A flooded electric thruster needs a duct that guides the water, holds the motor and bolts to the vehicle. Measure from the shaft axis and the middle of the mounting pad. The propeller's tips sweep 38 mm radius; its hub, 40 mm across, ends 5.5 mm tailward, and two screw heads stand 1.7 mm out of that end, within 12.5 mm radius. The motor hangs on four arms at 90 degrees, one in line with the pad, with feet 9 mm wide that reach 43.5 mm radius, lie 13.5 to 25.5 noseward and come in from the nose; each takes a radial 2.5 mm screw at 21 noseward. The vehicle offers a flat face 50 mm from the axis, with four M3 on a 19 mm circle, two of them on the shaft's line. Apart from the pad, stay within 51 mm radius. Thrust is 50 N, in seawater. Six per vehicle, two of them standing tail up, make 120 a year, and there is no money for a mould.

A curved duct with vanes and a hollow cone would suit a mould, but there is no money for one. I print it whole in PA12 powder, which builds the undercuts without supports.

The bore is 78.4 mm, leaving 1.2 mm round the propeller, and the front lip is rounded to lead water in. Behind the hub a hollow tail cone starts 1 mm away at the same 40 mm, so the flow closes smoothly. Four vanes 3.4 mm thick carry it, set between the arms. With a closed tip the cone would open only toward the nose, and on a thruster that stands tail up it would keep about 16 cm³ of air, 16 g of lift that dwindles with depth. A 4 mm hole along the axis through its tip lets that air out.

The arms slide from the nose into recesses 9.9 mm wide. Both faces are printed, so each side gets 0.45 mm of play. Outward the feet get as much: if the recesses ended at 43.5 mm radius, just where the feet do, the two prints might jam across these 87 mm. So the recesses go out to 43.95 mm radius, which still leaves 4 mm of wall under the screws' flats, and the countersunk screws centre the motor.

Thrust at 50 mm from the face makes 2.5 N m on the pad. If one end screw took it all over 19 mm, that would be about 130 N, so the pad takes brass M3 inserts 6 mm long, which also let the screws be undone often.

The part in FreeCAD (millimetres):

```python
"""Nozzle."""

import math
import FreeCAD as App
import Part
from FreeCAD import Vector

INSERTS = {3: (4, 6), 5: (6, 8)}  # diameter and length of the heat-set inserts
PRINT_PLAY = 0.3  # a side, between a printed face and a true one; two printed faces get half as much again
PAD_R, PAD_PITCH, PAD_RECESS = 50, 19, (11, 11, 0.6)
DUCT_R, BAND_R, SKIRT_R, DUCT_FRONT, DUCT_BACK = 39.2, 48.5, 46, -27, 17
HUB_R = 20
TAIL_FRONT, TAIL_TIP = 6.5, 42
TAIL_VENT_D = 4  # hole through the cone's tip
FOOT_R = 43.5
FOOT_W = 9
FOOT_BACK = -13.5
ARM_SCREW_Z = -21
ARM_SCREW_R = 48
ORIGIN = Vector(0, 0, 0)
UP = Vector(0, 0, 1)
LEFT = Vector(-1, 0, 0)
RIGHT = Vector(1, 0, 0)


def polar(r, angle):
    return r * math.cos(math.radians(angle)), r * math.sin(math.radians(angle))


def bend(before, corner, after, radius):
    """Start, middle and end of the arc that rounds a corner."""
    a, b = (before - corner).normalize(), (after - corner).normalize()
    half = a.getAngle(b) / 2
    reach = radius / math.tan(half)
    return corner + a * reach, corner + (a + b).normalize() * (radius / math.sin(half) - radius), corner + b * reach


def outline(corners, origin=ORIGIN, across=RIGHT):
    """The upright face inside corners (across, z) or (across, z, radius)."""
    points = [origin + across * c[0] + UP * c[1] for c in corners]
    arcs = [bend(points[k - 1], p, points[(k + 1) % len(points)], c[2]) if len(c) > 2 and c[2] else (p, None, p) for k, (p, c) in enumerate(zip(points, corners))]
    edges = []
    for arc, following in zip(arcs, arcs[1:] + arcs[:1]):
        if arc[1] is not None:
            edges.append(Part.Arc(*arc).toShape())
        edges.append(Part.LineSegment(arc[2], following[0]).toShape())
    return Part.Face(Part.Wire(edges))


def turned(face):
    """The round piece with this half section (r, z)."""
    return face.revolve(ORIGIN, UP, 360)


def pad_holes(at, angle):
    """The four M3 of a thruster's pad."""
    return [(at[0] + x, at[1] + y) for x, y in (polar(PAD_PITCH / 2, angle + 90 * k) for k in range(4))]


PAD_INSERTS = [Vector(PAD_R, y, z) for y, z in pad_holes((0, 0), 0)]


def ogive(base, shoulder, tip):
    """Half section of a cone that leaves the hub's diameter without a kink."""
    length = tip - shoulder
    radius = (HUB_R ** 2 + length ** 2) / (2 * HUB_R)
    top, rim = Vector(0, 0, tip), Vector(HUB_R, 0, shoulder)
    middle = Vector(HUB_R - radius + math.sqrt(radius ** 2 - length ** 2 / 4), 0, shoulder + length / 2)
    lines = Part.makePolygon([top, Vector(0, 0, base), Vector(HUB_R, 0, base), rim])
    return Part.Face(Part.Wire(lines.Edges + [Part.Arc(rim, middle, top).toShape()]))


duct = turned(outline([(DUCT_R, -19, 17), (45.6, DUCT_FRONT - 0.6, 2.4), (BAND_R, DUCT_FRONT + 1, 2), (BAND_R, -13, 8), (SKIRT_R, -7, 8),
                       (SKIRT_R, DUCT_BACK, 1.2), (43, DUCT_BACK, 1.2), (DUCT_R, 9, 16)]))
pad = outline([(0, 17, 9), (-16, 0, 7), (-6.5, -12, 8), (-7, -26, 5.5), (7, -26, 5.5), (6.5, -12, 8), (16, 0, 7)],
              Vector(PAD_R, 0, 0), Vector(0, 1, 0)).extrude(LEFT * (PAD_R - DUCT_R - 4.5))  # mounting pad
tail = turned(ogive(TAIL_FRONT, TAIL_FRONT + 5, TAIL_TIP))

# vanes that carry the tail cone
root = Vector(HUB_R - 2, 0, (TAIL_FRONT + DUCT_BACK) / 2)
ellipse = Part.Ellipse(root + UP * ((DUCT_BACK - TAIL_FRONT) / 2 - 0.6), root + Vector(0, 1.7, 0), root)
vane = Part.Face(Part.Wire([ellipse.toShape()])).extrude(RIGHT * (SKIRT_R - HUB_R + 0.5))
vanes = [vane.rotated(ORIGIN, UP, 45 + 90 * k) for k in range(4)]

nozzle = duct.fuse(pad).removeSplitter()
nozzle = nozzle.multiFuse([tail] + vanes).removeSplitter()

nozzle = nozzle.cut(turned(outline([(0, TAIL_FRONT), (HUB_R - 2.5, TAIL_FRONT), (HUB_R - 2.5, TAIL_FRONT + 12, 8), (0, TAIL_TIP - 9)])))
nozzle = nozzle.cut(Part.makeCylinder(TAIL_VENT_D / 2, TAIL_TIP, Vector(0, 0, TAIL_FRONT)))  # it lets the air out of a cone that stands tail up

# recesses for the arms
foot_w = FOOT_W + 3 * PRINT_PLAY
recess = Part.makeBox(10, foot_w, 20, Vector(FOOT_R + 1.5 * PRINT_PLAY - 10, -foot_w / 2, FOOT_BACK - 20))  # the feet have play outward too
for k in range(4):
    nozzle = nozzle.cut(recess.rotated(ORIGIN, UP, 90 * k))

screw = Vector(ARM_SCREW_R, 0, ARM_SCREW_Z)
screw_cuts = [
    Part.makeCylinder(2.7 / 2, 6, screw, LEFT),
    Part.makeCone(5 / 2, 0, 5 / 2, screw, LEFT),
    Part.makeCylinder(5.2 / 2, 4, screw, RIGHT),
]
for k in range(4):
    for tool in screw_cuts:
        nozzle = nozzle.cut(tool.rotated(ORIGIN, UP, 90 * k))

flat = Part.makeBox(1, 16, 16, screw - Vector(0, 8, 8))
for k in range(1, 4):
    nozzle = nozzle.cut(flat.rotated(ORIGIN, UP, 90 * k))  # flats round the screw heads

height, width, depth = PAD_RECESS
nozzle = nozzle.cut(Part.makeBox(depth, width, height, Vector(PAD_R - depth, -width / 2, -height / 2)))
for at in PAD_INSERTS:
    nozzle = nozzle.cut(Part.makeCylinder(INSERTS[3][0] / 2, INSERTS[3][1] + 2.5, at, LEFT))

result = nozzle.removeSplitter()
Part.show(result)
```
